A robot's vacuum stem turns with the tool, at up to 1,500 degrees/s, while its hose must not wind up. This part stands still round the stem and carries the hose.

In mm from the tool flange's face, negative downward; angles about the stem:
- Stem: smooth, 36 across. A shoulder at −6.5 and a collar at −52 keep the part on; both turn. The stem takes air from a groove with its floor between −33 and −19 and sloped flanks that reach −38.2 and −13.8.
- Vacuum fitting: G1/2, thread 12.5 long, with a 30 face seal, at 232 degrees and −23.
- Second air nipple: M5 × 10 on an 8 hexagon, at 0 degrees and −32.
- Vacuum must hold at rest and while turning, with little drag.
- It rides on a fast platform, so every gram counts, and it gets wet.
- Quantity: 300 a year.

Acetal is light, takes water and slides on the stem if it touches. It is turned from bar and drilled, which suits 300 a year.

The bore is 36.1 mm, and the body is 0.1 mm short of shoulder and collar at each end, so it floats freely. Two grooves, at −10 and −42, hold O-rings of 2 mm cord either side of the air groove. They leave 1.75 mm to the stem, so the rings are squeezed by only 12.5%, for low drag on a turning stem.

The outside is 78 mm. The fitting's face seal needs a whole flat, and at 35 mm from the axis a 31 mm spot face is still complete all round. Its hole breaks into the bore between the two rings. The M5 port has an 11 mm spot face and a drilled way inward. The lower edge is rounded to about 10 mm, which saves weight and sheds water.

The model, in build123d:

```python
"""Swivel body. It carries the ports; the hose keeps it from turning with the stem."""

import math
from build123d import *

PITCH = {2.5: 0.45, 3: 0.5, 4: 0.7, 5: 0.8, 6: 1, 8: 1.25, 10: 1.5, 12: 1.75}
TAP_DRILL = {2.5: 2.05, 3: 2.5, 4: 3.3, 5: 4.2, 6: 5, 8: 6.8, 10: 8.5, 12: 10.2}
RUN_OUT = 3  # pitches of drilled hole under a thread
LEAD_IN = 0.5
G_HALF, G_HALF_PITCH, G_HALF_DRILL = 20.955, 1.814, 19  # pipe thread G1/2
SEAL_GROOVE = (2.65, 1.6)
ADAPTOR_D, ADAPTOR_ZS = 78, (-6.5, -42, -52)
NOZZLE = [(50, -66), (36, -78)]  # diameter, lower end
HOSE_WAY, HOSE_Z, HOSE_D, HOSE_RS = 232, -23, 30, (35, 57)  # white side port
NIPPLE_Z = -32
NIPPLE_R = 38.5
SWIVEL_PLAY, SWIVEL_SEAL_ZS, SWIVEL_GROOVE = 0.1, (-10, -42), 1.75  # the ports stand still on two O-rings while the stem turns


def sin(degrees):
    return math.sin(math.radians(degrees))


def cos(degrees):
    return math.cos(math.radians(degrees))


def facing(at, way):
    """A place whose z axis points along way."""
    return Location(Plane(at, z_dir=way))


def radial(r, angle, z):
    return facing((r * cos(angle), r * sin(angle), z), (cos(angle), sin(angle), 0))


def outline(points, plane=Plane.XY):
    """A face through (x, y) points; (x, y, r) is reached by an arc, clockwise if r is positive."""
    with BuildSketch() as sketch:
        with BuildLine():
            for a, b in zip(points[-1:] + points, points):
                if len(b) > 2:
                    RadiusArc(a[:2], b[:2], b[2])
                else:
                    Line(a[:2], b)
        make_face()
    face = sketch.sketch.face()
    return plane * (face if face.normal_at().Z > 0 else -face)


def half(points):
    """The half section of a round piece, from (radius, z) points."""
    return outline(points, Plane.XZ)


class Tapped(BasePartObject):
    """A blind thread at its major diameter, and the drilled hole under it."""

    def __init__(self, d, depth, pitch=None, drill=None):
        r, end = (drill or TAP_DRILL[d]) / 2, depth + RUN_OUT * (pitch or PITCH[d])
        shape = half([(0, 0), (d / 2, 0), (d / 2, -depth), (r, -depth), (r, -end), (0, -end - 0.36 * r)])
        super().__init__(Solid.revolve(shape, 360, Axis.Z), mode=Mode.SUBTRACT)


class Round(BasePartObject):
    """A cylinder of diameter d between two heights."""

    def __init__(self, d, z0, z1, mode=Mode.ADD):
        super().__init__(Solid.make_cylinder(d / 2, abs(z1 - z0), Plane.XY.offset(min(z0, z1))), mode=mode)


class Bored(Round):
    def __init__(self, d, z0, z1):
        super().__init__(d, z0, z1, Mode.SUBTRACT)


HOSE_PORT = radial(HOSE_RS[0], HOSE_WAY, HOSE_Z)
NIPPLE_PORT = radial(NIPPLE_R, 0, NIPPLE_Z)
HOSE_TAP = 14
NIPPLE_TAP = 12
STEM_D, NOSE_END = NOZZLE[-1]
SWIVEL_ZS = (ADAPTOR_ZS[0] - SWIVEL_PLAY, ADAPTOR_ZS[2] + SWIVEL_PLAY)

r, bore, (top, end), side, belly = ADAPTOR_D / 2, (STEM_D + SWIVEL_PLAY) / 2, SWIVEL_ZS, ADAPTOR_ZS[1], ADAPTOR_ZS[1] - SWIVEL_ZS[1]
with BuildPart() as body:
    revolve(half([(bore, top - LEAD_IN), (bore + LEAD_IN, top), (r - 1, top), (r, top - 1), (r, side), (r - belly, end, belly), (bore + LEAD_IN, end), (bore, end + LEAD_IN)]), Axis.Z)
    for z in SWIVEL_SEAL_ZS:
        Bored(STEM_D + 2 * SWIVEL_GROOVE, z - SEAL_GROOVE[0] / 2, z + SEAL_GROOVE[0] / 2)
    with Locations(HOSE_PORT):
        Bored(HOSE_D + 1, 0, 6)
        Tapped(G_HALF, HOSE_TAP, G_HALF_PITCH, G_HALF_DRILL)
    with Locations(NIPPLE_PORT):
        Bored(11.1, 0, 2)
        Tapped(5, NIPPLE_TAP)
        Bored(TAP_DRILL[5], -NIPPLE_R, 0)

result = body.part
```
